- Closes the lower end of a vacuum pump's spindle housing, a round pot that holds wiring. It comes off for service.
- Datum: the pot's end face; up is into the pot.
- Pot: 124 mm outside, 97 mm bore. A 103.4 mm counterbore, 1.9 mm deep, holds a 97 × 2.5 mm O-ring that has no inner wall of its own.
- Threads in the pot: six M4 on a 113 mm circle, every 60°.
- Room inside: a connector hangs down to 8 mm above the datum. Outside the pot, a flange comes down to 1 mm above it.
- Room below: 59 mm.
- Loads: vacuum inside, air at 1 bar outside. Off the chamber, the pump of up to 75 kg stands on this part.
- Nitrogen inside, room air outside.
- Yearly number: 400.

This part has to seal, and also serve as the pump's foot on the bench. It is a plain disc turned from aluminium 6061-T6, 124 mm across like the pot, so the pot's wall carries the weight straight down.

A 96.84 mm spigot enters the 97 mm bore with 0.16 mm of play. It centres the cover and forms the missing inner wall of the O-ring's groove; without it the vacuum could draw the ring inward. At 4 mm it reaches past the 1.9 mm counterbore into the bore, and stays 4 mm below the connector. The flat rim is the metal stop, which squeezes the cord by 0.6 / 2.5 = 24%.

The six holes are countersunk to 9 mm, so that no screw head stands out and the pump doesn't rock.

The middle is 13 mm thick. The pot carries the cover only outside the counterbore, 51.7 mm from the axis. Air pressure bends it to only about 1.24 × 0.1 × (51.7 / 13)² = 2.0 MPa, so strength doesn't decide the thickness.

CAD program (OpenSCAD, mm):

```openscad
// Bottom cover. z = 0 is its outer face, on which the pump stands;
// the pot's end face, the datum, is at z = COVER_H. Up is into the pot.

$fn = 96;

CLEAR_4 = 4.5;
SLIP = 0.16;
eps = 0.01;

COVER_H = 9;
POT_D = 124;
POT_BORE = 97;
SPIGOT_H = 4;
COVER_BOLTS = 6;
COVER_BOLTS_PCD = 113;
COVER_SINK_D = 9;

module cover() {
    cylinder(h = COVER_H, d = POT_D, $fn = 192);
    cylinder(h = COVER_H + SPIGOT_H, d = POT_BORE - SLIP, $fn = 192);
}

// Clearance hole with a 90 degree countersink, open at z = 0
module countersunk_hole() {
    sink_h = (COVER_SINK_D - CLEAR_4) / 2;
    translate([0, 0, -eps]) {
        cylinder(h = COVER_H + 2 * eps, d = CLEAR_4);
        cylinder(h = sink_h + eps, r1 = COVER_SINK_D / 2 + eps, r2 = CLEAR_4 / 2);
    }
}

difference() {
    cover();
    for (k = [0 : COVER_BOLTS - 1])
        rotate([0, 0, 360 * k / COVER_BOLTS])
            translate([COVER_BOLTS_PCD / 2, 0, 0])
                countersunk_hole();
}
```
